Design the stand that carries a tilting lidar on an indoor rover. Datum: on the floor, in the middle of the stand's front face, y to the rear, in mm. The lidar's plate is 79.5 wide and turns on two 4 mm sleeves, 8 long, on an axis 3.5 behind the datum and 52.5 up. It swings forward 65 degrees and must then come to rest on the stand through a 10 mm wide keel under its middle. The keel's rear face then stands upright, 1 behind the axis, and reaches 8 below it.

The floor offers M3 threads at x ±32, y 10. A camera's wall stands 0.2 ahead of the datum, and its screws at x ±25, 12 up, must stay within reach from behind. If the rover wedges the lidar against a rail, the axis sees 18 N to the rear and 19 N upward together. One stand is needed a year.

The load bends two upright posts, so the layers must run along them. I print the bracket solid in PETG, lying on its front face. The buffer then juts 6.5 mm from the crossbar, 4.5 mm above the bed, and needs a support under it.

The posts are 7 mm square and 80 apart, which leaves the plate 0.25 mm each side. Above the gusset, 11 mm up, each carries 9 N x 41.5 mm on a section modulus of 57 mm³, or 6.5 MPa. A crossbar 34 mm up ties them together and leaves the space below open for the camera's screws. A small buffer on it meets the keel.

A push to the rear tips the bracket about its back edge. Toes move that edge from 14 to 17 mm, 7 mm behind the screws, so each screw pulls about 86 N. Without the toes it would be about 143 N.

The pivot holes are drilled in line to 4.1 mm, so that the sleeves turn freely, and have a lead-in outside.

The model, in CadQuery:

```python
"""Lidar bracket. Origin: on the floor of the tray, in the middle of the posts' front face."""

import cadquery as cq

M3_CLEAR = 3.4
SLEEVE_D = 4
LEAD_IN = 0.4
TYRE_D = 90
AXLE_Z = TYRE_D / 2
TRAY = 196
BASE_T = 5
UNDER = AXLE_Z + 18
FLOOR = UNDER + BASE_T
LIP_T = 1.6
POCKET_T = 12.7
BACK_T = 2
CAM_BACK_Y = -TRAY / 2 + LIP_T + POCKET_T
POST, POST_GAP, CROSSBAR_Z, CROSSBAR_H = 7, 80, 34, 7.5
POST_Y = CAM_BACK_Y + BACK_T + 0.2
FOOT_W, FOOT_T, TOE_L, TOE_W = 14, 4, 17, 21
BRACKET_SCREWS = [(x, POST_Y + 10) for x in (-32, 32)]
PIVOT_PLAY = 0.1
PLATE_TOP = 124
PIVOT_Z = PLATE_TOP - POST / 2
KEEL_W = 10
BUFFER_Y = 1
BUFFER_DROP = 4.5


def shifted(points, by):
    return [(x + by[0], y + by[1]) for x, y in points]


def block(x0, x1, y0, y1, z0, z1):
    """A box between two corners."""
    return cq.Workplane("XY", origin=(x0, y0, z0)).box(x1 - x0, y1 - y0, z1 - z0, centered=False)


outer, pivot, bore = POST_GAP / 2 + POST, PIVOT_Z - FLOOR, SLEEVE_D + PIVOT_PLAY
top = pivot + POST / 2

bracket = (
    cq.Workplane("YZ")
    .moveTo(0, 0)
    .lineTo(FOOT_W, 0)
    .lineTo(FOOT_W, FOOT_T)
    .lineTo(POST, FOOT_T + FOOT_W - POST)
    .lineTo(POST, top - 2.5)
    .tangentArcPoint((-2.5, 2.5), relative=True)
    .lineTo(1.5, top)
    .lineTo(0, top - 1.5)
    .close()
    .moveTo(POST / 2, pivot)
    .circle(bore / 2)
    .extrude(outer, both=True)
    .cut(block(-POST_GAP / 2, POST_GAP / 2, 0, FOOT_W, FOOT_T, CROSSBAR_Z))
    .cut(block(-POST_GAP / 2, POST_GAP / 2, 0, FOOT_W, CROSSBAR_Z + CROSSBAR_H, pivot + POST))
    .union(block(-KEEL_W / 2, KEEL_W / 2, POST / 2 + BUFFER_Y, POST,
                 CROSSBAR_Z + CROSSBAR_H, pivot - BUFFER_DROP))  # buffer
)
for x in (-outer, outer - TOE_W):  # toes take a push from the front
    bracket = bracket.union(block(x, x + TOE_W, FOOT_W, TOE_L, 0, FOOT_T))

# lead-in for the sleeves
bracket = (
    bracket.faces("<X or >X")
    .edges("%CIRCLE")
    .edges(cq.selectors.RadiusNthSelector(0))
    .chamfer(LEAD_IN)
)

screws = (
    cq.Workplane("XY")
    .pushPoints(shifted(BRACKET_SCREWS, (0, -POST_Y)))
    .circle(M3_CLEAR / 2)
    .extrude(FOOT_T)
)

result = bracket.cut(screws)
```
